Each pole of our breaker stands in a cast epoxy tube, which is bolted to sheet steel with five M10 screws. We need the threaded piece that is cast into the resin for each screw.

Take the resin's seating face as datum. The screw reaches 12 mm in from there. Round its axis the resin is solid for 28 mm across and 35 mm deep. During casting the piece sits on a pin in the mould, and no resin may get into the thread. The resin shrinks onto it as it cures.

Loads pull the piece out of the resin. The contact force gives 3,100/4 = 0.8 kN. In a short circuit the neighbouring pole pushes sideways with 1.7 kN on the upright conductor and 0.6 kN on each of two arms (the cubicle's contacts take the other half), on average 300 mm above feet that are 116 mm apart, which adds 2,900 x 300/(2 x 116) = 3.8 kN. Plan for 5 kN.

With three poles that makes 15 in a breaker and 15,000 a year.

At 15,000 a year this is a job for a bar lathe, so I chose free-cutting brass, turned and tapped in one pass. Brass also doesn't rust in the open thread, and it follows the resin's expansion more closely than steel does.

The body is 18 mm across and 24 mm long, which leaves 5 mm of the solid resin on every side. The M10 hole is 16 mm deep, 4 mm more than the screw needs, and blind, so resin can't enter from behind.

A groove 5 mm wide and 1.5 mm deep holds the piece against pulling out. Its shoulder, rounded edge included, covers π/4 x (18² - 15²) = 78 mm², so 5 kN presses on the resin with 64 MPa. Under the groove 2.5 mm of brass remains round the thread. The buried end has a 3 mm radius, because a sharp corner could start a crack as the resin shrinks. The groove's two outer edges lie in the resin too, and left sharp they could start the same crack. They have a 0.5 mm radius, which leaves 1 mm of the shoulder flat.

Nothing but the resin's grip stops the round body from turning. A tightening test has to confirm that.

CAD program (OpenSCAD, mm):

```openscad
// Pole insert.

$fn = 96;

insert_d = 18;
insert_l = 24;
top_r = 3;

groove_depth = 1.5;
groove_start = 10;
groove_end = 15;
groove_r = 0.5;  // outer edges, against cracks in the resin

bore_d = 10;
bore_depth = 16;

eps = 0.01;

insert_profile = [
    [0, 0],
    [insert_d / 2, 0],
    // groove with rounded outer edges
    for (i = [0 : 8])
        let (a = 90 * i / 8)
        [insert_d / 2 - groove_r + groove_r * cos(a), groove_start - groove_r + groove_r * sin(a)],
    [insert_d / 2 - groove_depth, groove_start],
    [insert_d / 2 - groove_depth, groove_end],
    for (i = [0 : 8])
        let (a = 90 * i / 8 - 90)
        [insert_d / 2 - groove_r + groove_r * cos(a), groove_end + groove_r + groove_r * sin(a)],
    // rounded top edge
    for (i = [0 : 24])
        let (a = 90 * i / 24)
        [insert_d / 2 - top_r + top_r * cos(a), insert_l - top_r + top_r * sin(a)],
    [0, insert_l]
];

module pole_insert() {
    difference() {
        rotate_extrude() polygon(insert_profile);
        translate([0, 0, -eps]) cylinder(d = bore_d, h = bore_depth + eps);
    }
}

pole_insert();
```
